- A block of fins that passes heat between room air and refrigerant tubes. Four in a row make one slab of a coil and three slabs make the coil: 12 per unit, 3.6 million a year.
- Datum: the lower corner on the air's leaving side. The rear slab is mounted the other way up, with this corner at the top.
- Eight copper tubes of 6.35 mm run through it in two rows, 6.35 and 19.05 mm from the datum face. Tubes in a row are 21 mm apart; the rows start 8.25 and 18.75 mm from the lower end. They are pushed through loosely, then expanded to 6.6 mm.
- Room: the next slab begins 90.3 mm from the lower end. Each block has 153 mm along the tubes.
- At least 0.3 m² of surface, with air at about 1 m/s.
- Condensate must run off, also with the slab leaning 40 degrees.

Thin aluminium sheet, pressed with a collar round every hole and stacked, suits these numbers: one die makes every fin. I choose strip of 0.15 mm in 1050-H14, which is soft enough to draw the collars.

The fin is 90 x 25.4 mm, so each tube row has half the depth. The collars touch the next fin and set the pitch at 1.8 mm without spacers. The last fin comes from the same die, so it has the same 1.65 mm collars as the others. With 85 fins the block is 85 x 1.8 = 153 mm long, just fills its room and keeps the next block at the same pitch. Without those last collars it would end at 151.4 mm, and the next block could slide up against its last fin. Each fin has about 1,990 mm² a side after the holes, so 85 x 2 x 1,990 gives 0.34 m².

The holes are 6.5 mm, which leaves 0.15 mm for lacing. The expanded tube then stretches the collar by 0.1 mm and presses on it along nearly its whole length. Holes of 6.6 mm would leave 0.25 mm for lacing, but a tube expanded to 6.6 mm would only just fill them: the press would be 0, and the heat needs a tight contact. The fins are plain, with 1.65 mm between them for air and water. Slits would raise the heat transfer, but would also hold drops.

CAD program (CadQuery, mm):

```python
"""Fin stack."""

import cadquery as cq

FINS = 85
FIN_PITCH = 1.8
FIN_T = 0.15
SLAB_L = 90
TUBE_PITCH = 21
ROW_PITCH = 12.7
TUBE_HOLE = 6.5  # 0.1 less than the expanded tube, which so presses on the collars
TUBES = [(SLAB_L / 2 + (k - 3.5) * TUBE_PITCH / 2, (0.5 + k % 2) * ROW_PITCH) for k in range(8)]

fins = (
    cq.Workplane("XY")
    .pushPoints([(0, 0, k * FIN_PITCH) for k in range(FINS)])
    .box(SLAB_L, 2 * ROW_PITCH, FIN_T, centered=False)
)

# collars, on the last fin too; the tubes are expanded into them
collars = (
    cq.Workplane("XY")
    .pushPoints(TUBES)
    .circle(TUBE_HOLE / 2 + FIN_T)
    .extrude(FINS * FIN_PITCH)
)
holes = cq.Workplane("XY").pushPoints(TUBES).circle(TUBE_HOLE / 2).extrude(FINS * FIN_PITCH)

result = fins.union(collars).cut(holes)
```
